Two parallel links raise the camera of a sewer crawler. They are driven by one shaft at their lower ends. This part joins them near the top, so that they move as one when the load comes on one side.

- Links: inner faces 122 mm apart, symmetrical about the middle.
- In each link: a clearance hole for an M4 screw from outside, and a 3 mm dowel hole 8.5 mm below it along the link. Link thickness is 8 mm.
- The joint is 180 mm from the shaft. The worst torque is 35 N m, all on one link; half of it must cross over.
- Gas springs, 15 mm thick, stand 53 mm to each side of the middle. Their upper eyes begin 16 mm below the screws.
- Wet, gritty, in full view.
- 1,200 a year.

Half of 35 N m at 180 mm is 97 N across the brace. With both ends held, that bends it by 97 x 61 = 5,900 N mm at each link. A section 16 mm high and 8 mm deep sees 35 MPa, so anodised 6061 is ample and light at the end of a moving arm.

One screw a side would leave the brace free to turn on its own axis. A dowel in a 3 mm hole, 8.5 mm below each M4 thread, stops that.

The middle is 26 mm high for stiffness. Over the last 17 mm at each end the underside steps up by 10 mm: there the gas springs' eyes come up, and a full-height bar would run into them. The step leaves more than 4 mm above the eyes and 1.5 mm beside the springs. The brace is milled from 8 mm plate, with its holes drilled from both ends.

CAD program (CadQuery, mm):

```python
"""Brace. Origin on its screws' axis; its ends step back for the gas springs' eyes."""

import math
import cadquery as cq

PITCH = {2: 0.4, 2.5: 0.45, 3: 0.5, 4: 0.7, 5: 0.8, 6: 1.0}  # ISO 261 coarse
REAR_LINK_X = 61
GAS_X = 53
BRACE_SCREW = (-41, 324)
BRACE_DOWEL = (-38, 316)


def tapped(plane, size, depth):
    """Blind tapped hole: the thread to depth, and the tap drill below it."""
    return (
        plane.circle(size / 2).extrude(-depth)
        .moveTo(0, 0).circle((size - PITCH[size]) / 2).extrude(-depth - 2 * PITCH[size])
    )


BRACE_PITCH = math.dist(BRACE_SCREW, BRACE_DOWEL)

brace = (
    cq.Workplane("XZ")
    .polyline([
        (GAS_X - 9, -22), (GAS_X - 9, -12), (REAR_LINK_X, -12), (REAR_LINK_X, 4),
        (-REAR_LINK_X, 4), (-REAR_LINK_X, -12), (9 - GAS_X, -12), (9 - GAS_X, -22),
    ])
    .close()
    .extrude(4, both=True)
)
brace = brace.faces("<Z").edges("|Y").fillet(2)
brace = brace.edges(cq.selectors.BoxSelector((8 - GAS_X, -1, -13), (GAS_X - 8, 1, -11))).fillet(3.2)

screw = tapped(cq.Workplane("YZ", origin=(REAR_LINK_X, 0, 0)), 4, 9.5)
dowel = cq.Workplane("YZ", origin=(REAR_LINK_X, 0, -BRACE_PITCH)).circle(3 / 2).extrude(-7)
for hole in (screw, dowel):
    brace = brace.cut(hole).cut(hole.mirror("YZ"))

result = brace
```
